At the top of a truck's sensor pole, cables pass from a lidar into the pole, and they need covering at the back and both sides.

Datum: the pole's axis, at the upper face of the steel head plate; y backwards. The pole is 63.5 mm square. The head plate is 6.35 mm thick and 152 mm wide, reaches back to y = 68.1, and has rear corners of 6.1 mm radius. The front is already closed by a folded steel piece 68 mm high. Its side flanges run back from y = -70 to -46, with outer faces 152 mm apart.

Cables come down 56 mm from the axis and enter the pole 42 mm below the datum. Leave the underside open for assembly. The head is at eye level, so seams should be tidy. Only light knocks; 200 a year.

Three sides of a box come from one laser-cut strip with two bends, which leaves no seam at the rear corners. DC01 folds cleanly and can be TIG welded to the head plate; 1.9 mm is enough for knocks. The whole head is then powder coated.

Inside, the box is 152.2 mm wide, so it slides over plate and front flanges with 0.1 mm each side for the weld. Outer bends of 8 mm leave 6.1 mm inside, which matches the plate's corners.

The sides end at y = -61 and overlap the front's flanges by 15 mm, so the joint stays closed if the depth varies a little.

At 68 mm high it lines up with the front piece and hides the cable entry 42 mm down. The cables' centres lie 20 mm from the side wall.

The model, in CadQuery:

```python
"""Head box. Its lower edge lies on z = 0, so the head plate's upper face, the datum, is at z = 68."""

import cadquery as cq

T2 = 1.9
HEAD_HALF, HEAD_DEEP, HEAD_Z, HEAD_R, HEAD_SEAM = 78, 70, (1744, 1812), 8, -61

height = HEAD_Z[1] - HEAD_Z[0]

inside = (
    cq.Workplane("XY", origin=(0, HEAD_SEAM, 0))
    .box(2 * (HEAD_HALF - T2), HEAD_DEEP - T2 - HEAD_SEAM, height, centered=(True, False, False))
    .edges("|Z and >Y")
    .fillet(HEAD_R - T2)
)

result = (
    cq.Workplane("XY", origin=(0, HEAD_SEAM, 0))
    .box(2 * HEAD_HALF, HEAD_DEEP - HEAD_SEAM, height, centered=(True, False, False))
    .edges("|Z and >Y")
    .fillet(HEAD_R)
    .cut(inside)
)
```
